The collar closes the hole of a relief valve in an aluminium cylinder cover. It clamps the valve's inner parts and carries the screw that sets the spring.

Datum: the cover's top face; depths run down.
- Hole: M16 x 1 to 8.5 mm, then 15 mm core to 10 mm, then narrowing from 14.8 to 14 mm.
- Guide to be clamped: top at 11 mm, 14 mm across. It needs about 1.25 kN.
- Setting screw: M10 x 1, put in from below, with a flange 11.5 mm across and 1 mm thick. The flange must travel 5.5 mm, from resting on the guide up to a stop in your part, so that nobody can unscrew it under pressure.
- Lock nut: 14 mm across flats, bearing on your top face, which should be level with the cover.

The spring pushes the screw up with at most 123 N. The collar is tightened with the screw standing in it, the nut off, and medium-strength thread locker holds its M16 thread in the cover. It sees dust and damp. Quantity: 1,200 a year.

Keeping the screw in decides the section. Below the M10 x 1 thread, a room 12 mm across and 6.5 mm deep takes the 1 mm flange and its 5.5 mm of travel. The floor of the thread is the upper stop, and the guide is the lower one. A screw forced on against the upper stop turns the collar the way it unscrews, and so does a stiff lock nut being slackened. The stop is therefore only safe with the thread locker on the M16 thread.

That leaves 4.5 mm of M10 thread in a collar 11 mm long, ample for 123 N.

Outside, the top 6 mm are M16 x 1. Below it a skirt of 13.8 mm passes into the narrow part of the hole and presses on the guide's rim. The skirt's 36 mm² carry the 1.25 kN at 34 MPa.

A slot 2 mm wide and 1 mm deep crosses the top. A forked driver straddles the screw and turns the collar to about 4 N m. The nut then covers most of the slot, and nothing stands above the cover but screw and nut.

Brass is turned with skirt and both threads in one chucking, so screw and hole share an axis. Nickel plating protects the visible top.

The model, in build123d:

```python
"""Valve collar. Clamps guide and seat, and carries the adjusting screw, whose flange it keeps in.

z = 0 is the skirt's lower end, 11 mm below the cover's top face; z runs up.
"""

from build123d import *

SMALL_LEAD = 0.3
COLLAR_THREAD = 16
COLLAR_THREAD_L = 6
COLLAR_SKIRT_D, COLLAR_ROOM_D, COLLAR_NUT_L = 13.8, 12, 4.5
COLLAR_SLOT_W, COLLAR_SLOT_DEPTH = 2, 1  # for a forked driver, 4 N m
ADJUSTER_THREAD, ADJUSTER_PITCH = 10, 1  # M10 x 1
ADJUSTER_LEAD = 0.7
FLANGE_L = 1
TURNS_IN, TURNS_OUT = 2.25, 3.25  # from stop to stop the valve opens at 2.0 to 0.24 MPa
COLLAR_ROOM_L = FLANGE_L + (TURNS_IN + TURNS_OUT) * ADJUSTER_PITCH
COLLAR_L = COLLAR_NUT_L + COLLAR_ROOM_L
UP = (Align.CENTER, Align.CENTER, Align.MIN)


def half_section(*corners):
    """The sketch of a body of revolution about z, from its corners as (diameter, z)."""
    with BuildSketch(Plane.XZ) as section:
        with BuildLine():
            Polyline([(d / 2, z) for d, z in corners], close=True)
        make_face()
    return section.sketch


skirt_l, root = COLLAR_L - COLLAR_THREAD_L, COLLAR_THREAD - 2 * ADJUSTER_LEAD
with BuildPart() as collar:
    revolve(half_section(
        (COLLAR_ROOM_D, 0), (COLLAR_SKIRT_D, 0), (COLLAR_SKIRT_D, skirt_l), (root, skirt_l), (COLLAR_THREAD, skirt_l + ADJUSTER_LEAD),
        (COLLAR_THREAD, COLLAR_L), (ADJUSTER_THREAD, COLLAR_L), (ADJUSTER_THREAD, COLLAR_ROOM_L), (COLLAR_ROOM_D, COLLAR_ROOM_L)), Axis.Z)
    chamfer(collar.edges().filter_by(GeomType.CIRCLE).group_by(Axis.Z)[-1].sort_by(SortBy.RADIUS)[-1], SMALL_LEAD)
    with Locations((0, 0, COLLAR_L - COLLAR_SLOT_DEPTH)):
        Box(2 * COLLAR_THREAD, COLLAR_SLOT_W, COLLAR_SLOT_DEPTH, align=UP, mode=Mode.SUBTRACT)

result = collar.part
```
